- Centres the top of a vacuum interrupter in its plastic housing and passes the contact force to the housing's roof.
- Datum: pole axis, at the face of the interrupter's conductor; −y forward.
- Housing: bore 119.6 mm at the roof, whose underside is at z = 15 mm. The disc comes in from below. Four M6 screws reach down through the roof at x = ±46, y = ±12 mm.
- Terminal bar: 70 mm wide, up to 70.6 as supplied, and 12 mm thick. It lies on the conductor and is slid in from the front after the disc is in place.
- An M12 bolt on the axis clamps conductor, bar, disc and a heat dome with a foot 38 mm across.
- Loads: 1,640 N upward through the bar; 700 N sideways on the bar, 101 mm in front of the axis.
- Make 3,600 a year, for indoor use.

Bar and disc cannot be one piece: the disc enters the housing from below and the bar through a slot in front. So the disc has an open channel, 71 mm wide and 12 mm deep, into which the bar slides even at its largest width of 70.6 mm.

It is a slice of aluminium bar turned to 119 × 15 mm, with the channel milled. The diameter leaves 0.3 mm all round in the housing, enough to centre the interrupter. Edges are rounded to 2 mm.

Over the channel 3 mm of metal remain. The bar backs this web from below and the roof from above. I estimate about 65 MPa in it, still to be tested.

The cheeks beside the channel keep the full 15 mm, which gives the four M6 threads their depth. They also stop the bar from turning: 700 × 101 / (4 × 47.5) = 370 N at each screw from the turning alone. Aluminium leads heat on to the dome, and silver plating keeps the clamped faces conducting.

The model, in build123d:

```python
"""Terminal disc. It centres the interrupter in the housing and bears on the roof; the upper terminal lies in its channel."""

from build123d import *

CLEAR = {3: 3.4, 4: 4.5, 5: 5.5, 6: 6.6, 8: 9, 10: 11, 12: 13}  # clearance holes
BAR_W = 70
BAR_T = 12
DISC_D, DISC_T, DISC_EDGE, CHANNEL_W = 119, 15, 2, BAR_W + 1  # the channel takes bar as extruded, 0.6 over size
DISC_SCREWS = [(a * 46, b * 12) for b in (-1, 1) for a in (-1, 1)]
UP = (Align.CENTER, Align.CENTER, Align.MIN)
CUT = Mode.SUBTRACT

with BuildPart() as disc:
    Cylinder(DISC_D / 2, DISC_T, align=UP)
    fillet(disc.edges().filter_by(GeomType.CIRCLE), DISC_EDGE)
    Box(CHANNEL_W, 2 * DISC_D, BAR_T, align=UP, mode=CUT)
    Hole(CLEAR[12] / 2)
    with Locations(*DISC_SCREWS):
        Hole(3)

result = disc.part
```
